Installers set a valve's greatest flow by hand with this knob. Lifted, it turns the stuffing box; pressed down, it locks and shows the setting.

Heights from the scale's face:
- Stuffing box: hexagon 10.9 mm across flats, from -3.3 to 5.7 mm at setting 0, its top 0.8 mm chamfered. It rises 2.7 mm over the 324° range. Its round end and a spindle pass up through the knob.
- Scale ring: 16.2 mm bore; ticks at 8.9 to 10.7 mm radius, one each 27° from 0 to 120%, bold at 0 and 100%, without numbers; 72 inward teeth from 0 to 2.2 mm, 22 mm across tips, 23.6 mm across roots, their tops bevelled down to 1.7 mm at the tips.
- Bonnet: throat of 16.1 mm with its underside at -3.0 mm; a 16.7 mm ridge from -4.6 to -4.1 mm; 17.4 mm bore beside it. A snap ring lies at -7.4 mm.
- Lift 2 mm, held up or down, and captive.
- Torque about 0.25 N m at 16 bar, without tools.
- An actuator's plunger comes down to 13.2 mm.
- Heating water up to 120 °C; 100,000 a year.

Turning, locking, reading and staying captive all fit in one injection moulding of PA6, which is springy enough for snap fingers.

Six fingers, 0.8 mm thick, reach down through the throat. Their barbs are 17.1 mm across, so they bend 0.5 mm on the way in, a strain of about 1.5 × 0.8 × 0.5 / 5.3² = 2%. After 2 mm of lift they stop under the throat. On the way they click over the ridge, which holds the knob up or down.

The hexagonal socket is narrowest, 11.0 mm, at 2 mm height and widens both ways for draft. There it stays on the stuffing box's hexagon at every setting, lifted or not.

Six teeth on the skirt lock in 5° steps. Their lower ends are pointed to find the nearest gap, and they start at 0.2 mm, so the lift clears the ring. The skirt is cut away at the index rib, where the ticks must be seen. Only two ticks to each side of the rib show, so from 30 to 70% no bold one is in sight and the settings look alike. So the scale ring's designer is asked for a number beside each tick, on its side toward more flow: 0 to 12, for tenths, 1.5 mm high from 9.0 to 10.5 mm radius, and sunk 0.3 mm so that the skirt passes over it. The knob's flat back, 7.9 mm from the axis, leaves at least one number whole in sight at every setting.

The knob is 19 mm across and 11 mm high, below the plunger. Two grip hollows give hold for lifting; 0.25 N m needs about 15 N at each.

CAD program (CadQuery, mm):

```python
"""Pointer."""

from math import cos, radians, sin, tan
import cadquery as cq

THROAT_L = 0.8
TOOTH_ROOT = 11.8
TOOTH_POINT = 0.5
SCALE_FLOOR = 2.2
KNOB_D, KNOB_H, KNOB_FLAT, KNOB_HEX, ENGRAVED = 19, 11, 7.9, 11, 0.3
SKIRT_R, SKIRT_Z, SKIRT_H, SKIRT_END = 10.8, 0.2, 2.3, -5.9
GRIP_ANGLE, GRIP_R, GRIP_Z, GRIP_H = 105, 8.6, 3.1, 6
FINGER_R, FINGER_T, FINGER_W, ROOT_R, DRIVE_L = 7.9, 0.8, 3.5, 0.2, 2
BARB, BARB_LAND, BARB_L, LIFT = 0.65, 0.6, 1.6, 2
LEAD_IN = 0.3
BARB_Z = -SCALE_FLOOR - THROAT_L - LIFT


def slope(degrees):
    return tan(radians(degrees))


def polar(radius, degrees):
    return radius * cos(radians(degrees)), radius * sin(radians(degrees))


def turned(corners):
    """The solid of a closed profile about the z axis; a corner's third number is its fillet."""
    points = [corner[:2] for corner in corners]
    section = cq.Sketch().polygon(points + points[:1])
    for r, z, radius in (corner for corner in corners if len(corner) == 3):
        section = section.reset().vertices(cq.selectors.NearestToPointSelector((r, z, 0))).fillet(radius)
    return cq.Workplane("XZ").placeSketch(section.reset()).revolve(360, (0, 0, 0), (0, 1, 0))


def about_z(body, degrees):
    return body.rotate((0, 0, 0), (0, 0, 1), degrees)


finger_in = FINGER_R - FINGER_T
finger = [(finger_in - LEAD_IN, 1), (finger_in - LEAD_IN, 0), (finger_in, 0, ROOT_R), (finger_in, BARB_Z - BARB_L), (FINGER_R, BARB_Z - BARB_L),
          (FINGER_R + BARB, BARB_Z - BARB_LAND), (FINGER_R + BARB, BARB_Z),
          (FINGER_R, BARB_Z), (FINGER_R, 0, ROOT_R), (FINGER_R + LEAD_IN, 0), (FINGER_R + LEAD_IN, 1)]
skirt_top = SKIRT_Z + SKIRT_H
skirt = [(KNOB_FLAT, SKIRT_Z), (SKIRT_R, SKIRT_Z), (SKIRT_R, skirt_top, 0.3), (SKIRT_R - 0.9, skirt_top, ROOT_R),
         (SKIRT_R - 0.9, GRIP_Z, 0.3), (KNOB_FLAT, GRIP_Z)]
knob = [(GRIP_R, 0), (KNOB_D / 2, GRIP_Z + 0.4, 5), (KNOB_D / 2, KNOB_H, 0.4), (0, KNOB_H), (0, 0)]

# they click past the bonnet's ridge and stop under its throat
fingers = turned(finger).intersect(
    cq.Workplane()
    .polarArray(KNOB_D / 2, 30, 360, 6)
    .rect(KNOB_D / 2, FINGER_W)
    .extrude(KNOB_H, both=True)
)

# its lower end is pointed, and finds the nearest gap
tooth = cq.Workplane(obj=cq.Solid.makeLoft(
    [
        cq.Wire.makePolygon([cq.Vector(x, 0, z), cq.Vector(x - 1.2, 0.7, z), cq.Vector(x - 1.2, -0.7, z)], close=True)
        for x, z in ((-0.7, 0), (0, TOOTH_POINT), (0, SKIRT_H))
    ],
    True,
)).translate((TOOTH_ROOT - 0.2, 0, SKIRT_Z))

pointer = (
    turned(skirt)
    .cut(cq.Workplane("YZ", origin=(SKIRT_END, 0, 0)).rect(2 * KNOB_D, 2 * KNOB_D).extrude(-KNOB_D))
    .union(fingers)
    .union(turned(knob))
)

# the flat back falls away by a degree to both sides
back_x = -KNOB_FLAT + KNOB_D * slope(1)
pointer = pointer.cut(
    cq.Workplane()
    .polyline([(-KNOB_FLAT, 0), (back_x, KNOB_D), (-KNOB_D, KNOB_D), (-KNOB_D, -KNOB_D), (back_x, -KNOB_D)])
    .close()
    .extrude(KNOB_D, both=True)
)

hollow = (
    cq.Workplane("XZ")
    .moveTo(GRIP_R, GRIP_Z)
    .rect(4, GRIP_H, centered=False)
    .extrude(KNOB_D / 2, both=True)
    .edges("<X and >Z")
    .fillet(3)
)
for side in (-1, 1):
    pointer = pointer.cut(about_z(hollow, side * GRIP_ANGLE))

for angle in (90, 105, 120):
    for side in (-1, 1):
        pointer = pointer.union(about_z(tooth, side * angle))

# index rib
pointer = pointer.union(
    cq.Workplane().center(-KNOB_FLAT, 0).slot2D(1.4, 0.7).extrude(KNOB_H - ENGRAVED)
)

# its waist drives the stuffing box with 0.1 of play
socket = (
    cq.Workplane()
    .polygon(6, (KNOB_HEX + 2 * DRIVE_L * slope(0.6)) / cos(radians(30)))
    .workplane(offset=DRIVE_L)
    .polygon(6, KNOB_HEX / cos(radians(30)))
    .workplane(offset=KNOB_H)
    .polygon(6, (KNOB_HEX + 2 * KNOB_H * slope(0.6)) / cos(radians(30)))
    .loft(ruled=True)
)
pointer = pointer.cut(about_z(socket, 30))

# cored for even walls
pocket = (
    cq.Workplane()
    .placeSketch(cq.Sketch().rect(1.4, 3.2).vertices().fillet(0.5).reset())
    .extrude(KNOB_H - 2, taper=1)
    .translate(((KNOB_HEX + KNOB_D) / 4, 0, 0))
)
for angle in (-60, 0, 60):
    pointer = pointer.cut(about_z(pocket, angle))

# arrows toward more and less flow, and the index line
arrows = (
    cq.Workplane(origin=(0, 0, KNOB_H))
    .moveTo(*polar(8.2, 140))
    .threePointArc(polar(8.2, 127), polar(8.2, 114))
    .lineTo(*polar(8.6, 114))
    .lineTo(*polar(7.8, 101))
    .lineTo(*polar(7, 114))
    .lineTo(*polar(7.4, 114))
    .threePointArc(polar(7.4, 127), polar(7.4, 140))
    .close()
    .moveTo(0, 8)
    .rect(0.45, 1.8)
    .extrude(-ENGRAVED)
    .mirror("XZ", union=True)
)
lines = (
    cq.Workplane(origin=(0, 0, KNOB_H))
    .moveTo(0, -8)
    .rect(1.8, 0.45)
    .moveTo(1.2 - KNOB_FLAT, 0)
    .rect(1.8, 0.3)
    .extrude(-ENGRAVED)
)
pointer = pointer.cut(arrows.union(lines))

result = pointer
```
